This upright wall joins a sweeper's frame rail to a rear wheel and a sweeping roller. Positions in mm: forward from the rear axle, height above ground.

- Rail: against the inner face, heights 380 to 440. Outriggers 40 wide cross it at −200 and 260, from 380 up.
- Stub axle Ø40 at (0, 200), loaded with 2.4 kN, 81 mm outboard; a box runner welded inside shares the moment.
- Roller Ø300 at (350, 150) must come out sideways.
- Roller arm bush Ø23 at (598, 185); M12 sensor at (150, 271).
- M10 chain tensioner bolt, sliding from (104, 294) to (52, 303).
- M6 screws at (0, 285), (130, 408), (168, 82), (520, 82), (215, 320), (485, 320), (−364, 306) and (−371, 242).
- Deck, 3 mm sheet welded inside: its top at 380, curving down ahead of the roller at 530.
- Keep clear of the hopper's wheel Ø80 at (−420, 95), and of the roller motor, which swings back to 641.
- Ground clearance at least 50.
- 200 a year; one shape for both sides.

Everything here depends on positions in one plane, so I cut it as one flat plate: the laser places axle, pivot and screws together. It doesn't hold a press fit, so the bush's hole is cut at 22.5 mm and reamed to 23 H7. S355, 8 mm thick, welds to rail and runner and gives the M6 threads more than one diameter of length.

The wheel's static moment is 2.4 kN × 81 mm = 194 N m. The axle hole is 40.3 mm, so that the axle passes through to the runner, which spreads that moment along the plate.

An opening 312 mm wide, with its top 306 mm above the ground, lets the roller out with 6 mm to spare at each side and above. Its upper corners have 100 mm radii, which leave more steel there and still clear the roller.

The plate laps the rail by 40 mm for welding. Notches 43 mm wide, open at the top, let the outriggers through to the rail. The tensioner gets an 11 mm slot with 53 mm of travel. The lower edge stays 58 mm up, and a flat plate without bends serves either side.

CAD program (build123d, mm):

```python
"""Side plate. Drawn with x along the machine and y upward."""

import math
from build123d import *

BELT = 370
TAIL = -470
TAIL_LEAN = 6
WALL = 4
TUBE_W = 40
TUBE_H = 60
RAIL_X, RAIL_Y, DECK_Z = 286, (-410, 1160), 380
FRAME_TOP = DECK_Z + TUBE_H
TUNNEL, PLATE_T = RAIL_X + TUBE_W / 2, 8  # inner face and thickness of the side plates
PLATE_X = TUNNEL + PLATE_T
HOOP_Y = (-200, 260, 960)
WHEEL_D = 400
PITCH = 12.7
LINK_H = 11.4
WHEEL_CHAIN = (30, 15, 72)
PAD_T = 12
AXLE_RISE = 48
AXLE_Y = 82
RIDER_D, RIDER_ALONG, RIDER_TRAVEL = 50, 110, (5, 58)  # it takes up 25 mm of chain: 3.7 when new, the frame's scatter, and 2% of wear
CASE_POSTS = [(0, 85), (130, 208)]
ROLLER_D = 300
ROLLER_Y = 350
ROLLER_PIVOT = (598, 185)
ROLLER_WAY = ROLLER_D + 12
ROLLER_DOOR_SCREWS = [(215, 320), (485, 320)]
HOOD_Y = 530
FLAP_Z = 82
SIDE_FLAP_Y = (168, 290, 410, 520)
HOPPER_SWITCH = (150, 271)
HOPPER_FLOOR = 70
CLEAR = {3: 3.4, 4: 4.5, 5: 5.5, 6: 6.6, 8: 9, 10: 11, 12: 13.5}  # ISO 273
RIGHT = (1, 0, 0)
CUT = Mode.SUBTRACT


def sin(angle):
    return math.sin(math.radians(angle))


def cos(angle):
    return math.cos(math.radians(angle))


def polar(radius, angle):
    return radius * cos(angle), radius * sin(angle)


def aim(at, way, x_dir=None):
    """A place whose z points along way."""
    return Location(Plane(origin=at, x_dir=x_dir, z_dir=way))


def holes(d, at, depth=15):
    with Locations(*at):
        Hole(d / 2, depth)


def outline(points, radius=0):
    """A sketch through points; a third number, or radius, rounds the corner."""
    flat = [p[:2] for p in points]
    clockwise = sum(a[0] * b[1] - a[1] * b[0] for a, b in zip(flat, flat[1:] + flat[:1])) < 0
    with BuildSketch() as sketch:
        Polygon(*(flat[::-1] if clockwise else flat), align=None)
        for p in points:
            if r := p[2] if len(p) > 2 else radius:
                fillet(sketch.vertices().sort_by_distance((*p[:2], 0))[0], r)
    return sketch.sketch


def slots(length, width, at, angle=0):
    with BuildSketch() as sketch, Locations(*at):
        SlotOverall(length, width, rotation=angle)
    return sketch.sketch


def slot_from(start, way, travel, width):
    """The slot in which a pin travels from start along way."""
    way = Vector(way).normalized()
    return slots(travel + width, width, [Vector(start) + way * (travel / 2)], math.degrees(math.atan2(way.Y, way.X)))


def prism(sketch, z0, z1, on=Plane.XY, mode=Mode.ADD):
    extrude(Plane(on.location if isinstance(on, Plane) else on).offset(z0) * sketch, z1 - z0, mode=mode)


TAIL_FACE = Pos(0, TAIL, BELT) * Rot(90 - TAIL_LEAN, 0, 0)
SKIRT_BRACKET_AT = TAIL_FACE * Pos(PLATE_X, -85, -WALL)
SKIRT_BRACKET_BOLTS = [aim((3, y, -108), RIGHT) for y in (-32, 32)]


def pitch_radius(teeth):
    return PITCH / 2 / sin(180 / teeth)


CHAIN_LIFT = FRAME_TOP + PAD_T + AXLE_RISE - WHEEL_D / 2
CHAIN_CENTRES, CHAIN_LEAN = math.hypot(AXLE_Y, CHAIN_LIFT), math.degrees(math.atan2(CHAIN_LIFT, AXLE_Y))
WHEEL_R, DRIVE_R = map(pitch_radius, WHEEL_CHAIN[:2])
TIGHT_RUN, SLACK_RUN = (CHAIN_LEAN + s * math.degrees(math.asin((WHEEL_R - DRIVE_R) / CHAIN_CENTRES)) for s in (-1, 1))
RIDER_WAY, RIDER_R = Vector(polar(1, SLACK_RUN + 90)), math.hypot(RIDER_D + LINK_H, PITCH) / 2


def rider_at(push):
    """From the wheel's axis, with the slack run pushed in so far."""
    return Vector(polar(RIDER_ALONG, SLACK_RUN)) + RIDER_WAY * (push - WHEEL_R - RIDER_R)


low, high, w = HOPPER_FLOOR - 12, DECK_Z + 40, TUBE_W / 2 + 1.5
notches = [p for y in HOOP_Y[1::-1] for p in ((y + w, high), (y + w, DECK_Z, 4), (y - w, DECK_Z, 4), (y - w, high))]
back, front, top = ROLLER_Y - ROLLER_WAY / 2, ROLLER_Y + ROLLER_WAY / 2, (ROLLER_D + ROLLER_WAY) / 2
roller_way = [(back, low), (back, top, 100), (front, top, 100), (front, low)]
with BuildPart() as plate:
    prism(outline([(-372, low, 10), *roller_way, (HOOD_Y + 12, low, 10), (635, 160, 20), (635, high, 5), *notches, (RAIL_Y[0], high, 5), (RAIL_Y[0], 200, 20), (-372, 150, 20)]), 0, PLATE_T)
    holes(40.3, [(0, WHEEL_D / 2)])
    holes(23, [ROLLER_PIVOT])
    holes(12.5, [HOPPER_SWITCH])
    prism(slot_from(rider_at(RIDER_TRAVEL[0]) + (0, WHEEL_D / 2), RIDER_WAY, RIDER_TRAVEL[1] - RIDER_TRAVEL[0], CLEAR[10]), 0, PLATE_T, mode=CUT)
    holes(6, [(y, z + WHEEL_D / 2) for y, z in CASE_POSTS])
    holes(6, [(y, FLAP_Z) for y in SIDE_FLAP_Y[::3]] + ROLLER_DOOR_SCREWS + [tuple((SKIRT_BRACKET_AT * b).position)[1:] for b in SKIRT_BRACKET_BOLTS])

result = plate.part
```
